A bought castor has to hang inside a battery box, with a battery directly above it. Please design the support between them; 50 a year.

Origin: the castor's swivel axis, on the upper face of the box's floor, y forward. The castor's 60 mm square plate has four M6 holes on a 46 mm square, and must seat against a face 26 mm above the floor. The castor's wheel trails the swivel axis by 20 mm. The castor swings within a 54 mm radius, through an opening 108 mm wide that runs out to the front. The floor has M4 threads at x ±82, y 11 and −85.

Above, the battery's underside lies at 34 mm. It rests on two foam strips, 28 × 120 × 5 mm, centred at x ±46, y −31, with their length along y. Nothing hard may touch it. Strap legs stand at x ±91.5. The box's back wall is at y −108.

The castor pushes up with 132 N at rest, up to 260 N in a hard start, and more over floor joints. The battery weighs 6 kg.

The castor needs a raised face with free space below and a flat seat above. A hat section gives both: 3 mm DC01 steel, laser-cut, four bends, powder coated.

Its legs are 130 mm apart inside, clear of the 108 mm opening. The feet end at x ±90, 1.5 mm short of the strap's legs. The top's underside is at 26 mm and its upper face at 29, which leaves exactly the foam's 5 mm under the battery. The flat on top runs to x ±61, just past the foam strips' edges at ±60. Its 132 mm length supports all 120 mm of them.

The castor's four 6 mm holes take self-clinching studs, flush on top, so no bolt head faces the battery.

For strength I count only the 60 mm strip over the castor's plate. The wheel touches the ground 20 mm off the swivel axis, so when it is turned sideways the nearer leg takes 260 × 85 / 130 = 170 N. At the studs, 42 mm from that leg, the moment is 7.1 N m. Less the two stud holes, the stress is 7100 / 72 = 99 MPa. DC01 may yield at 140 MPa, which leaves a factor of 1.4 for blows. The other 72 mm of the top's length add to that, uncounted.

CAD program (CadQuery, mm):

```python
"""Caster bridge. A hat section that stands on the box's floor. The caster's studs are flush on top, under the battery.
z = 0 is the floor's upper face; y = 0 lies 163 ahead of the caster's swivel axis."""

import cadquery as cq

SHEET, PLATE = 2, 3
BEND_R = {PLATE: 4}
CLEAR = {4: 4.5}
BOX_BOTTOM = 54
BOX_FLOOR = BOX_BOTTOM + SHEET
CASTER_Y = -163
CASTER_H = 82
CASTER_HOLES = 46
BRIDGE_X, BRIDGE_FOOT_X, BRIDGE_Y, BRIDGE_L, BRIDGE_SCREWS, BRIDGE_SCREW_Y = 65, 90, -194, 132, (164, 96), -200


def grid(pitch, centre=(0, 0)):
    return [(centre[0] + i * pitch[0] / 2, centre[1] + j * pitch[1] / 2) for i in (-1, 1) for j in (-1, 1)]


def bends(body, *heights):
    """The hat's bend edges at the given heights, without the ends of the feet."""
    return body.edges("|Y").filter(
        lambda e: abs(e.Center().x) < BRIDGE_FOOT_X - 1 and any(abs(e.Center().z - z) < 0.01 for z in heights)
    )


BRIDGE_HOLES = grid(BRIDGE_SCREWS, (0, BRIDGE_SCREW_Y))
CASTER_BOLTS = grid((CASTER_HOLES, CASTER_HOLES), (0, CASTER_Y))

rise = CASTER_H - BOX_FLOOR
top = rise + PLATE
face = [(-BRIDGE_FOOT_X, 0), (-BRIDGE_X, 0), (-BRIDGE_X, rise), (BRIDGE_X, rise), (BRIDGE_X, 0), (BRIDGE_FOOT_X, 0)]
back = [
    (-BRIDGE_FOOT_X, PLATE),
    (-BRIDGE_X - PLATE, PLATE),
    (-BRIDGE_X - PLATE, top),
    (BRIDGE_X + PLATE, top),
    (BRIDGE_X + PLATE, PLATE),
    (BRIDGE_FOOT_X, PLATE),
]

bridge = (
    cq.Workplane("XZ", origin=(0, BRIDGE_Y, 0))
    .polyline(face + back[::-1])
    .close()
    .extrude(BRIDGE_L / 2, both=True)
)
bridge = bends(bridge, PLATE, rise).fillet(BEND_R[PLATE])
bridge = bends(bridge, 0, top).fillet(BEND_R[PLATE] + PLATE)

bridge = (
    bridge.copyWorkplane(cq.Workplane("XY", origin=(0, 0, top)))
    .pushPoints(BRIDGE_HOLES)
    .hole(CLEAR[4])
    .pushPoints(CASTER_BOLTS)
    .hole(6)
)

result = bridge
```
